- Job: the side member, left or right, that carries the upper chamber's shelf in a welded cabinet frame.
- Datum: the rail's centreline where it meets the front post. That post is 30 mm square and leans back 10° from vertical.
- The vertical rear post's front face is 731.4 mm away.
- Cross members 30 mm square join the inner face at 32 and 571 mm. A diagonal brace meets the underside at 134 mm.
- A 6 mm side skin lies flat on the outer face and needs M6 threads at 51, 369 and 687 mm, at mid-height.
- Load: half of a 100 kg chamber, 490 N, at the 571 mm cross member.
- Indoors, with occasional drips of clean water.
- 120 a year, half for each side.

The rail has to bridge 731 mm and give the skin a flat face. I use 30 × 30 × 3 mm square tube in 304, which matches the posts and welds to them all round. Ignoring the brace, 490 N at 571 mm gives 61 N m and about 25 MPa, so stiffness and welding set the section, not strength.

- The front end is sawn at 10° to sit on the leaning post; the rear end is square.
- A 3 mm wall is thin for an M6 thread, so the holes are 9 mm for rivet nuts, with a small countersink that keeps them flush under the skin.
- The holes lie at mid-height, where bending stress is lowest.
- The outer face has all three holes, the inner face only the rear two, which help to vent the closed tube during welding. With both faces drilled alike, one part would serve left and right, but the inner hole at 51 mm, 10 mm wide at its countersink, would reach 0.6 mm under the edge of the cross member at 32 mm and lie open in its weld. Left and right rails therefore differ, 60 a year of each. The program draws the right one; `SKIN_SIDE = -1` gives the left.

The part in CadQuery (millimetres):

```python
"""Mid rail, drawn standing: the origin is the datum, Z runs to the rear post and +Y points down."""

import math
import cadquery as cq

DEPTH = 900
TILT = 10
KNEE_Z = 565
PANEL_T = 12
SIN, COS = math.sin(math.radians(TILT)), math.cos(math.radians(TILT))
HEAD_UP = (314, 896)  # door centres, measured up the slope
TUBE = 30
TUBE_WALL = 3
TUBE_R = 4
MID_RAIL_SIDE = (190, 508, 826)
TRACK_Z = -320  # running face, from the door centre
TRACK_T = 3
SHELF_Z = [KNEE_Z + up * COS + TRACK_Z - TRACK_T - TUBE / 2 for up in HEAD_UP]
MID_RAIL_Y = (PANEL_T + TUBE + (SHELF_Z[1] - KNEE_Z) * SIN) / COS
RIVET_NUT, RIVET_NUT_HEAD = {4: (6, 11, 5.5), 5: (7, 13, 5.5), 6: (9, 15, 6)}, 0.5  # hole, length, and depth at which the thread starts
SKIN_SIDE = 1  # the outer face looks along +X on the right rail; -1 gives the left rail


def square_tube(length, foot=0):
    """Frame tube along Z, its foot mitred toward +Y by the given angle."""
    start = cq.Workplane("XY", origin=(0, 0, -TUBE))
    bore = TUBE - 2 * TUBE_WALL
    outside = start.rect(TUBE, TUBE).extrude(length + TUBE).edges("|Z").fillet(TUBE_R)
    inside = start.rect(bore, bore).extrude(length + TUBE).edges("|Z").fillet(TUBE_R - TUBE_WALL)
    rise = TUBE * math.tan(math.radians(foot))
    waste = (
        cq.Workplane("YZ")
        .polyline([(-TUBE, rise), (-TUBE, -2 * TUBE), (TUBE, -2 * TUBE), (TUBE, -rise)])
        .close()
        .extrude(TUBE, both=True)
    )
    return outside.cut(inside).cut(waste)


def rivet_nut_holes(tube, side, places, d=6):
    """Countersunk rivet nut holes in the tube face that looks along X, to the given side."""
    hole = RIVET_NUT[d][0]
    face = cq.Plane(origin=(side * TUBE / 2, 0, 0), xDir=(0, 0, 1), normal=(side, 0, 0))
    return (
        tube.copyWorkplane(cq.Workplane(face))
        .pushPoints([(z, 0) for z in places])
        .cskHole(hole, hole + 2 * RIVET_NUT_HEAD, 90, depth=TUBE_WALL)
    )


rail = square_tube(DEPTH - TUBE - MID_RAIL_Y, foot=TILT)
places = [y - MID_RAIL_Y for y in MID_RAIL_SIDE]
rail = rivet_nut_holes(rail, SKIN_SIDE, places)
rail = rivet_nut_holes(rail, -SKIN_SIDE, places[1:])  # a front one would lie open in the cross member's weld

result = rail
```
